The outer end of a spray pipe on a crop drone must be closed for good against 5 bar. The pipe is aluminium, 9.525 mm outside and 6.325 mm inside, and from its end face the nearest edge of the last nozzle's feed hole is 11.9 mm in, which must stay open. A holder for that nozzle clamps round the pipe close to the end, so nothing may stand out past the pipe's outside diameter; chemicals wet both sides, and 120 pieces a year are needed.

The push on the plug is small: 31.4 mm² x 0.5 MPa = 16 N. A bonded spigot holds that without a thread, which would thin the pipe's wall.

The spigot is 6.2 mm across, leaving 0.06 mm all round for adhesive, and 10 mm long, so it stops 1.9 mm short of the feed hole. Over its roughly 190 mm² the bond carries less than 0.1 MPa.

A 2 mm flange of the pipe's own diameter sets the depth and covers the cut end without standing proud. The plug is turned and parted from 6061 bar of that diameter, so the flange needs no turning outside. Both ends have 0.4 mm chamfers. It is anodised, and being the same metal as the pipe it sets up no corrosion couple in the spray.

CAD program (CadQuery, mm):

```python
"""Boom plug."""

import cadquery as cq

INCH = 25.4
LEAD_IN = 0.4
BOOM_D = 3 / 8 * INCH
PLUG_FLANGE = 2
BOOM_PLUG_D = 6.2
BOOM_PLUG_L = 10

result = (
    cq.Workplane("XY")
    .circle(BOOM_D / 2)
    .extrude(PLUG_FLANGE)
    .faces(">Z")
    .edges()
    .chamfer(LEAD_IN)
    .union(
        cq.Workplane("XY")
        .circle(BOOM_PLUG_D / 2)
        .extrude(-BOOM_PLUG_L)
        .faces("<Z")
        .edges()
        .chamfer(LEAD_IN)
    )
)
```
